This nut climbs a greased Tr9x2 steel spindle at up to 80 rpm and carries the moving stages of a lift column, 380 N, inside a tube of 31 mm bore whose two opposite ribs, 3 mm wide and 0.7 mm high, must keep it from turning. Measured up from its lower face, a 29 mm tube and a ring of 21.2 mm bore stand on it at 10 mm, and a thrust bearing 12 × 21 mm lies on it at 21 mm, with a 12 mm spigot that dips 2.5 mm lower. Four 3 mm pins through the ring, at 14.5 mm height and 45 degrees to the ribs, reach in to 6.4 mm from the axis and hold it against a pull of up to 1,090 N. A 3 × 2 mm magnet must face down, 12.3 mm from the axis and square to the ribs; 200 a year.

Acetal runs well on greased steel, so thread, guide and bearing seat can be one turned piece. The thread is 18 mm long: 380/(π × 8 × 1 × 9) = 1.7 MPa on its flanks.

The foot is a flange 30.7 mm across and 10 mm high, with 0.3 mm of play in the tube. Two grooves, 3.4 mm wide, pass the ribs with 0.25 mm to spare at their floors and take the spindle's torque.

Above it a 21.15 mm boss centres the ring and ends in the bearing's face. A 12.1 mm recess, 3 mm deep, clears the spigot.

The pin holes stop 6.2 mm from the axis, short of the thread. Each pin bears on 4.2 mm of acetal, so the greatest pull gives 1,090/(4 × 3 × 4.2) = 22 MPa. That is acceptable only as a brief peak. The magnet is pressed into a 2.9 mm hole.

CAD program (FreeCAD, mm):

```python
"""Lower nut, drawn at its height above the floor with the column down: its lower face is at z = 139."""

import math
import FreeCAD as App
import Part
from FreeCAD import Vector

SLIP = 0.05  # play of pilots and of bonded seats
PUSH = 0.1  # play of seats that a pin or a flat holds
SLIDE = 0.3
LEAD_IN = 0.5
OUTER_D = 33
MIDDLE_D = 29
TUBE_WALL = 1
OUTER_BORE = OUTER_D - 2 * TUBE_WALL
RIB_H = 0.7
RIB_GROOVE = 3.4
RIB_ROOM = 0.25
SPINDLE_D = 9
LOWER_NUT_AT, MIDDLE_FROM, STAGE_BEARING, STAGE_BEARING_AT = 139, 149, (12, 21, 5), 160  # thrust ball bearing F12-21M
HOME_MAGNET_HOLE = (2.9, 2.2)
HOME_MAGNET_R = 12.3
LOWER_THREAD_TO = LOWER_NUT_AT + 2 * SPINDLE_D
CAGE_BORE = STAGE_BEARING[1] + 0.2
PEG_D = 3
CAGE_PIN_L = 8
CAGE_PIN = (MIDDLE_D / 2 - 0.1 - CAGE_PIN_L, MIDDLE_FROM + 4.5)
CAGE_PIN_TURNS = (45, 135, 225, 315)
CAGE_PIN_FLOOR = CAGE_PIN[0] - 0.2
LOWER_NUT_OUT = [(OUTER_BORE - SLIDE, LOWER_NUT_AT, LEAD_IN), (OUTER_BORE - SLIDE, MIDDLE_FROM), (CAGE_BORE - SLIP, MIDDLE_FROM), (CAGE_BORE - SLIP, STAGE_BEARING_AT, 0.3)]
LOWER_NUT_IN = [(SPINDLE_D, LOWER_NUT_AT), (SPINDLE_D, LOWER_THREAD_TO), (STAGE_BEARING[0] + PUSH, LOWER_THREAD_TO), (STAGE_BEARING[0] + PUSH, STAGE_BEARING_AT)]


def contour(rows, inside=False):
    """(radius, z) points of a turned outside or inside, with the chamfers worked in."""
    points = [(row[0] / 2, row[1]) for row in rows]
    into = 1 if inside else -1
    around = [(points[0][0] + into, points[0][1]), *points, (points[-1][0] + into, points[-1][1])]
    out = []
    for k, row in enumerate(rows):
        r, z = points[k]
        if len(row) < 3:
            out.append((r, z))
            continue
        for other in (around[k], around[k + 2]):
            share = row[2] / math.dist(other, (r, z))
            out.append((r + (other[0] - r) * share, z + (other[1] - z) * share))
    return out


def half_section(outside, inside):
    """The face that a turned piece is revolved from."""
    outer, inner = contour(outside), contour(inside, True)
    points = [Vector(r, 0, z) for r, z in [*outer, *reversed(inner)]]
    return Part.Face(Part.makePolygon(points + points[:1]))


def groove_floor(bore):
    """How far from the axis the grooves end that pass the ribs of this bore."""
    return bore / 2 - RIB_H - RIB_ROOM


def rib_grooves(floor, z, height):
    groove = Part.makeBox(OUTER_D / 2, RIB_GROOVE, height, Vector(floor, -RIB_GROOVE / 2, z))
    return [groove, groove.rotated(Vector(0, 0, 0), Vector(0, 0, 1), 180)]


def radial_hole(d, length, r, z, turn=0):
    """A hole from a place on a column's y, or turned from it, going outward."""
    hole = Part.makeCylinder(d / 2, length, Vector(0, r, z), Vector(0, 1, 0))
    return hole.rotated(Vector(0, 0, 0), Vector(0, 0, 1), turn)


nut = half_section(LOWER_NUT_OUT, LOWER_NUT_IN).revolve(Vector(0, 0, 0), Vector(0, 0, 1), 360)
for groove in rib_grooves(groove_floor(OUTER_BORE), LOWER_NUT_AT, MIDDLE_FROM - LOWER_NUT_AT):
    nut = nut.cut(groove)
for turn in CAGE_PIN_TURNS:
    nut = nut.cut(radial_hole(PEG_D, MIDDLE_D, CAGE_PIN_FLOOR, CAGE_PIN[1], turn))
nut = nut.cut(Part.makeCylinder(HOME_MAGNET_HOLE[0] / 2, HOME_MAGNET_HOLE[1], Vector(0, HOME_MAGNET_R, LOWER_NUT_AT)))

result = nut.removeSplitter()
Part.show(result)
```
